Inside a dry, sealed camera drive, one plate holds the gearmotor and also keeps the shaft's bearing in place. 25 a year.

Datum is the motor's front face. The motor is 24 mm across, with a 10 mm pilot 2 mm high, a 6 mm shaft and four M3 threads, 7 deep, on a 17 mm circle. The housing has an M30 x 1 thread from 0 to 6 mm ahead of the datum, then a 29 mm bore to 8 mm. Beyond it lies a bearing of 28 mm outside diameter, whose face is at 8 mm. Only its outer ring may be touched; the inner ring and shaft turn.

The sea pushes the bearing towards the motor with 607 N. The motor's torque peaks at 3 N m, both ways. Behind the datum the housing's bore is 34 mm, so any tool has to come in around the motor.

One turned disc can do both jobs if it screws into the housing: its thread takes the bearing's thrust, and its web carries the motor. Aluminium suits the load. The disc is 8 mm thick, with M30 x 1 outside and a plain nose at the bearing end.

A recess 24 mm across leaves a ring that touches only the bearing's outer ring. Between the notches, 607 N on 147 mm² is 4.1 MPa. Tightening the plate to 10 N m presses harder, with about 2.2 kN at a friction of 0.15; both together make 19 MPa at most, still light for aluminium. The recess is 3.5 mm deep, so the heads of the M3 screws stay 0.5 mm clear of the turning shaft. The web under them is 4.5 mm, and a 10.1 mm hole centres the motor.

Two notches, 4 mm wide, show beside the motor. A tubular peg spanner reaches them over it, and tightens the plate to 10 N m with thread lock, well above the 3 N m that could loosen it.

CAD program (CadQuery, mm):

```python
"""Tilt motor plate."""

import cadquery as cq

FINE = 1  # pitch of the plate's M30 thread
CLEARANCE = {2: 2.4, 2.9: 3.3, 3: 3.4, 4: 4.5, 5: 5.5}  # ISO 273, medium
PLAY = 0.1  # added to the hole for the motor's pilot
RUN_OUT = 2  # plain length at the end of a fine thread
MOTOR_PILOT = 10
MOTOR_CIRCLE = 17
PLATE_T = 8
PLATE_WEB = 4.5
PLATE_THREAD = 30


def half_section(points):
    """Corners as (diameter, z), to be revolved about Z."""
    return cq.Workplane("XZ").polyline([(d / 2, z) for d, z in points]).close()


nose = PLATE_THREAD - 1.5 * FINE
plate = half_section([
    (MOTOR_PILOT + PLAY, 0),
    (PLATE_THREAD - 2 * 0.7, 0),
    (PLATE_THREAD, 0.7),
    (PLATE_THREAD, PLATE_T - RUN_OUT - 0.8),
    (nose, PLATE_T - RUN_OUT),
    (nose, PLATE_T),
    (24, PLATE_T),
    (24, PLATE_WEB),
    (MOTOR_PILOT + PLAY, PLATE_WEB),
]).revolve(360, (0, 0, 0), (0, 1, 0))

motor_holes = (
    cq.Workplane("XY")
    .polarArray(MOTOR_CIRCLE / 2, 45, 360, 4)
    .circle(CLEARANCE[3] / 2)
    .extrude(PLATE_WEB)
)
notches = (
    cq.Workplane("XY")
    .polarArray(PLATE_THREAD / 2, 90, 360, 2)
    .slot2D(9, 4)
    .extrude(PLATE_T)
)

result = plate.cut(motor_holes).cut(notches)
```
